Over a truck's load run two steel box beams, 60 × 60 mm, with their centres 420 mm apart. At their free ends they need a tie that also carries two buttons. That tie is your part, 90 a year.

Measure from the beams' ends, their undersides and the centre line. An emergency stop button faces outward at the centre, 90 mm up, and a reset button sits 52 mm to its side. Both have 22 mm barrels that reach 42 mm behind the panel, plus room for the cable's bend. Their leads come out of one beam's top, 55 mm from the end and 205 mm off centre, and must be covered.

A camera looks out between the beams, so keep clear below 50 mm there. The beams' open ends should be shut. A leaning load can push one beam up with 0.35 kN more than the other. Damp air, and fists on the button.

A plain bar would tie the beams, but buttons and leads need a housing. So I make the housing the tie: a folded box of 3 mm S235, welded to both beams.

It stands on the beams and rises 60 mm above them, with its sides sloping down at 45° to their outer edges. It stays open underneath. Its front and rear panels stand on edge, about 60 mm high, and make a stiff link, so a beam that is pushed up takes the other with it. The rear panel reaches 2.2 mm lower than the outer faces of the sloping sides, and so stands on the beams. If it ended level with those faces, the gap would be too wide for a sound fillet weld on 3 mm sheet.

The outer panel runs down over both beam ends and shuts them. Between the beams it stops at 60 mm, above the camera's view. Two 22.3 mm holes take the buttons.

From front to back it measures 103 mm. Behind the 42 mm barrels that leaves over 50 mm for the cables to bend, and the lead's hole lies well inside. At this volume a laser and a press brake do it all; the corners are welded before coating.

The model, in OpenSCAD:

```openscad
// Bridge, placed as on the truck: z = 0 is the floor and y = 0 the centre line.
// The beams end at x = -985, with their undersides at z = 1530; outward is -x.

$fn = 96;

WALL = 3;
PANEL_HOLE = 22.3;  // IEC 60947-5-1 push button hole
BEAM = 60;
BEAM_Y = 210;
BEAM_LOW = 1530;
BEAM_TIP = -985;
BRIDGE_LONG = 100;
BRIDGE_TOP = 1650;
BRIDGE_STOP_Z = 1620;
RESET_Y = 52;
eps = 0.01;

x0 = BEAM_TIP - WALL;
x1 = BEAM_TIP + BRIDGE_LONG;
low = BEAM_LOW + BEAM;
inner = BEAM_Y - BEAM / 2;
outer = BEAM_Y + BEAM / 2 - 2.2;
foot = low + 2.2;

bend = 2 * WALL;                        // outer radius of the bends
bend_z = BRIDGE_TOP - bend;             // height of the bend axes
bend_y = inner - bend * tan(45 / 2);    // where the top starts to bend into the slopes
seam = WALL + 0.2;                      // the seams stay open for a weld
seam_sum = inner + BRIDGE_TOP - seam * sqrt(2);  // y + z along the sloping seams

// Closes a half outline with its mirror image.
function both(half) = concat(half, [for (i = [len(half) - 1 : -1 : 0]) [-half[i].x, half[i].y]]);

function bend_point(r, a) = [bend_y + r * cos(a), bend_z + r * sin(a)];

slope = [
    bend_point(bend, 45),
    [outer, foot],
    [outer - WALL * cos(45), foot - WALL * sin(45)],
    bend_point(bend - WALL, 45)
];

roof = both(concat(
    [for (i = [0 : 11]) bend_point(bend, 90 - i * 3.75)],
    slope,
    [for (i = [1 : 12]) bend_point(bend - WALL, 45 + i * 3.75)]
));

// stands on the beams, for its weld
cut = seam * sqrt(2) / (WALL + foot - low);
back = both([
    [seam_sum - bend_z, bend_z],
    [outer - cut * WALL, foot - cut * (foot - low)],
    [outer - WALL, low]
]);

front = both([
    [seam_sum - bend_z, bend_z],
    [outer, seam_sum - outer],
    [outer, BEAM_LOW],
    [inner, BEAM_LOW],
    [inner, low]
]);

// Extrudes a y-z outline from one x to another.
module along_x(from, to) {
    translate([from, 0, 0])
        rotate([90, 0, 90])
            linear_extrude(to - from)
                children();
}

module arch(r, base) {
    hull()
        for (x = [x0 + bend, x1 - bend]) {
            translate([x, bend_z]) circle(r);
            translate([x - r, base]) square([2 * r, 1]);
        }
}

// Top with its front and back flanges
module channel() {
    rotate([90, 0, 0])
        linear_extrude(2 * bend_y, center = true)
            difference() {
                arch(bend, low);
                arch(bend - WALL, low - eps);
            }
}

difference() {
    union() {
        channel();
        along_x(x0 + bend, x1 - bend) polygon(roof);
        for (side = [0, 1])
            mirror([0, side, 0])
                along_x(x0 + seam, x1 - seam) polygon(slope);
        along_x(x1 - WALL, x1) polygon(back);
        along_x(x0, x0 + WALL) polygon(front);
    }
    for (y = [0, RESET_Y])
        translate([x0 - eps, y, BRIDGE_STOP_Z])
            rotate([0, 90, 0])
                cylinder(d = PANEL_HOLE, h = WALL + 2 * eps);
}
```
